The turning motor of a small robot arm drives a box, and this is the box's bottom. Datum is the turning axis, with x forward. The drive comes through a bought two-armed nylon lever: its hub is 6.95 mm in diameter and reaches 3 mm below the arms, and it is fitted from above. The arms lie at 60° and 240° from x, each with a hole for a 2 mm tapping screw 11.4 mm from the axis. Two upright walls, 3 mm thick and 37 mm long, stand with their inner faces at y = ±16.5 mm. Each has a slot of 20.15 x 3.2 mm for this piece, centred on x = 0. The motor stalls at 0.18 N m, and the arm tilts the joint with up to 0.076 N m. The box will be glued. Make 2,000 a year, for indoor use.

I use 3 mm acrylic, laser-cut: it fits the 3.2 mm slots, and its underside comes flush with the end of the hub.

The plate is 37 x 33 mm, filling the space between the walls, so its shoulders square them. On each side a tab 20 mm long reaches 3 mm out, through the wall to its outer face. The tab corners have 0.4 mm chamfers to find the slot, and small round reliefs at the roots let the shoulders seat.

The hub gets a 7 mm bore, reamed for a push fit, which centres the box. Torque goes through the two screws: 0.18 N m over 22.8 mm is 8 N each, little for a 2 mm screw in 3 mm of sheet. Their pilots are drilled at 1.7 mm, because a tighter hole could crack acrylic. Two 3.8 mm holes near the ends stay empty.

CAD program (CadQuery, mm):

```python
"""Shoulder floor."""

import cadquery as cq

SHEET = 3
PILOT_D = 1.7  # for the 2 mm tapping screws: 0.85 d, as acrylic is brittle
HUB_BORE = 7
INSIDE_R = 0.5
HORN_HOLES = [5.1 + 2.1 * k for k in range(5)]
LINK_SCREW_R = HORN_HOLES[3]
BASE_HORN_ANGLE = 60
BOX_L = 37
SHOULDER_INSIDE = 33
TAB_L, TAB_CHAMFER = 20, 0.4
SPARE_D, SPARE_PITCH = 3.8, 28.6  # empty holes at both ends of tops and floors


def tabbed_plate(inside):
    """A box's top or floor: a tab on each side, with lead-ins and relieved roots."""
    x, y = BOX_L / 2, inside / 2
    tab_x, tab_y = TAB_L / 2, inside / 2 + SHEET
    return (
        cq.Workplane("XY")
        .moveTo(x, 0)
        .lineTo(x, y)
        .lineTo(tab_x + 2 * INSIDE_R, y)
        .threePointArc((tab_x + INSIDE_R, y - INSIDE_R), (tab_x, y))
        .lineTo(tab_x, tab_y - TAB_CHAMFER)
        .lineTo(tab_x - TAB_CHAMFER, tab_y)
        .lineTo(-tab_x + TAB_CHAMFER, tab_y)
        .lineTo(-tab_x, tab_y - TAB_CHAMFER)
        .lineTo(-tab_x, y)
        .threePointArc((-tab_x - INSIDE_R, y - INSIDE_R), (-tab_x - 2 * INSIDE_R, y))
        .lineTo(-x, y)
        .lineTo(-x, 0)
        .mirrorX()
        .extrude(SHEET)
        .faces(">Z")
        .workplane(origin=(0, 0, SHEET))
        .pushPoints([(-SPARE_PITCH / 2, 0), (SPARE_PITCH / 2, 0)])
        .hole(SPARE_D)
    )


floor = (
    tabbed_plate(SHOULDER_INSIDE)
    .faces(">Z")
    .workplane(origin=(0, 0, SHEET))
    .hole(HUB_BORE)  # seat of the base horn
    .faces(">Z")
    .workplane(origin=(0, 0, SHEET))
    .polarArray(LINK_SCREW_R, BASE_HORN_ANGLE, 360, 2)
    .hole(PILOT_D)
)

result = floor
```
